The live pins of a deuterium lamp need a cover that service staff can't put a finger through. The lamp runs at 90 V, strikes at several hundred volts and gives 30 W, so its base is hot.

Datum: the lamp's axis and the flat front face of its metal mount, which is 47 mm across and 3 mm thick. The bulb's base, 24 mm across, stands 6 mm proud of that face. Three leads leave straight forward in a sleeve of 11.5 x 5 mm, its long side square to the line of the screws.

Two M3 x 10 pan-head screws, heads 5.6 mm across, sit 20 mm either side of the axis. They hold the mount to the lamp house and must clamp the cover too, with at least 5 mm left in the thread behind the mount. The next lamp's mount begins 25 mm from the axis. Yearly need: 1,000.

PPS with 40% glass stands the heat beside the bulb and insulates. At this volume it is moulded, and every opening lies along the pull, so the tool needs no slide.

The cap is a shallow cup, 43 mm across and 9 mm high, with 1.5 mm walls. Inside it is 7.5 mm high, which clears the bulb's base by 1.5 mm. Two ears widen it to the mount's 47 mm at the screws.

Screws through the 9 mm top would barely reach the mount. Each gets a bay 7 mm wide, open to the rim, whose floor is 1.5 mm thick and lies on the mount. The head clears the bay by 0.7 mm a side, and 10 - 1.5 - 3 = 5.5 mm of screw is left for the thread.

The leads pass a 14 x 7 mm slot, about 1 mm clear all round. Four vents of 1.6 x 4.5 mm let warm air out and are too narrow for a finger.

CAD program (FreeCAD, mm):

```python
"""Lamp cap. Covers the deuterium bulb's pins. The lamp screws bear on the floors of its two bays."""

import math

import FreeCAD as App
import Part
from FreeCAD import Vector

draft = 1
clear_m3 = 3.4
uv_screw_r = 20
uv_ring_d = 47
cap_d, cap_h, cap_wall, cap_bay = 43, 9, 1.5, 7

O, Z = Vector(0, 0, 0), Vector(0, 0, 1)
reach, inner = uv_ring_d / 2, uv_screw_r - cap_bay / 2
far = reach + 10  # beyond the cap, where the bays' outlines close


def line(a, b):
    return Part.LineSegment(a, b).toShape()


def arc(a, b, c):
    return Part.Arc(a, b, c).toShape()


def drafted_rod(r, length):
    return Part.makeCone(r, r - length * math.tan(math.radians(draft)), length)


def drafted(outline, z, length, taper):
    """Loft of outline(grow, z), which narrows upwards if taper is positive."""
    grow = -length * math.tan(math.radians(taper))
    return Part.makeLoft([outline(0, z), outline(grow, z + length)], True, True)


def both_sides(shape):
    return [shape, shape.rotated(O, Z, 180)]


def lug_outline(grow, z):
    x = cap_bay / 2 + 2 * cap_wall + grow
    return Part.makePolygon([
        Vector(-x, -far, z), Vector(x, -far, z),
        Vector(x, far, z), Vector(-x, far, z), Vector(-x, -far, z),
    ])


def bay_wall_outline(grow, z):
    """Outside of a bay's wall, with rounded inner corners."""
    corner = 4.9
    cx = cap_bay / 2 + cap_wall - corner
    cy = inner - cap_wall + corner
    r = corner + grow
    k = r * math.sqrt(0.5)
    a, b = Vector(-cx - r, cy, z), Vector(-cx, cy - r, z)
    c, d = Vector(cx, cy - r, z), Vector(cx + r, cy, z)
    e, f = Vector(cx + r, far, z), Vector(-cx - r, far, z)
    return Part.Wire([
        arc(a, Vector(-cx - k, cy - k, z), b),
        line(b, c),
        arc(c, Vector(cx + k, cy - k, z), d),
        line(d, e),
        line(e, f),
        line(f, a),
    ])


def bay_outline(grow, z):
    """Inside of a bay, round about its screw."""
    r = cap_bay / 2 + grow
    a, b = Vector(-r, uv_screw_r, z), Vector(r, uv_screw_r, z)
    c, d = Vector(r, far, z), Vector(-r, far, z)
    return Part.Wire([
        arc(a, Vector(0, uv_screw_r - r, z), b),
        line(b, c),
        line(c, d),
        line(d, a),
    ])


def cap_openings():
    """For the leads, four vents and the two screws."""
    z = cap_h - cap_wall
    r, x = 7 / 2, (14 - 7) / 2
    a, b = Vector(-x, -r, z), Vector(x, -r, z)
    c, d = Vector(x, r, z), Vector(-x, r, z)
    slot = Part.Wire([
        line(a, b),
        arc(b, Vector(x + r, 0, z), c),
        line(c, d),
        arc(d, Vector(-x - r, 0, z), a),
    ])
    openings = [Part.Face(slot).extrude(Vector(0, 0, cap_wall))]
    vent = Part.makeBox(1.6, 4.5, cap_wall, Vector(cap_d / 2 - 3 - 1.6 / 2, -4.5 / 2, z))
    openings += [vent.rotated(O, Z, 45 + 90 * i) for i in range(4)]
    openings += both_sides(Part.makeCylinder(clear_m3 / 2, cap_wall, Vector(0, uv_screw_r, 0)))
    return openings


# The round walls are turned so that their seams fall within the bays
cap = drafted_rod(cap_d / 2, cap_h).rotated(O, Z, 90)
lugs = drafted_rod(reach, cap_h).common(drafted(lug_outline, 0, cap_h, draft))
cap = cap.fuse(lugs).removeSplitter()

cavity = drafted_rod(cap_d / 2 - cap_wall, cap_h - cap_wall).rotated(O, Z, 90)
for wall in both_sides(drafted(bay_wall_outline, 0, cap_h - cap_wall, -draft)):
    cavity = cavity.cut(wall)
cap = cap.cut(cavity)

for bay in both_sides(drafted(bay_outline, cap_wall, cap_h, -draft)):
    cap = cap.cut(bay)
for opening in cap_openings():
    cap = cap.cut(opening)

result = cap.removeSplitter()
Part.show(result)
```
